Please draw the shaft for a cable-length counter. It carries a measuring wheel in the middle of a guide block and turns an encoder on the right. Zero is the block's middle.

Two ball bearings, 8 mm bore and 5 mm wide, sit against steps in the block. Their outward faces are at ±21, and the inner rings are 10.6 mm across there. The wheel has an 8 mm bore and an M4 set screw. The encoder hangs on the shaft by its own blind 8 mm bore, which runs from 21 to a closed end at 46 and is clamped by an M3 set screw. Its collar bears on the right inner ring. The left bearing needs something to hold it too.

A sprung roller presses the cable onto the wheel with 70 N. The wheel turns at about 200 rpm, in spray off a wet cable. One per reel, 240 reels a year.

Everything on this shaft has the same 8 mm bore, so the shaft is one plain diameter with a head. It is turned from stainless 303, which stands the spray. At 66 mm long and 8 mm thick it is slender, so the lathe's centre supports its free end.

The diameter is 7.98 mm. Wheel, bearings and encoder slide on from the right and are then fixed.

The head is 10.6 mm across and 2 mm thick. It bears on the left inner ring only and doesn't touch the outer one. Clamping the encoder's collar on the right holds both bearings against their steps, so no circlips or grooves are needed.

The shaft ends at 43, 3 mm short of the encoder's blind end, so it can't push the encoder off its seat.

With 70 N midway between bearings 37 mm apart, the bending stress is 70 × 37/4/50 = 13 MPa.

The model, in CadQuery:

```python
"""Meter axle."""

import cadquery as cq

BEARINGS = {"688": (8, 16, 5), "6900": (10, 22, 6), "6901": (12, 24, 6), "6902": (15, 28, 7), "6805": (25, 37, 7)}
CARRIAGE_W = 46
METER_AXLE = 8
METER_BEARING_X = 16
ENCODER_DEPTH = 20


def make_meter_axle():
    """Its head and the encoder's collar hold the two bearings against their steps."""
    r, half, head = (METER_AXLE - 0.02) / 2, CARRIAGE_W / 2, -METER_BEARING_X - BEARINGS["688"][2]
    return (
        cq.Workplane("XY", origin=(0, 0, -half))
        .circle(5.3)
        .extrude(head + half)
        .faces("<Z")
        .edges()
        .chamfer(0.4)
        .faces(">Z")
        .workplane()
        .circle(r)
        .extrude(half + ENCODER_DEPTH - head)
        .faces(">Z")
        .edges()
        .chamfer(0.5)
    )


result = make_meter_axle()
```
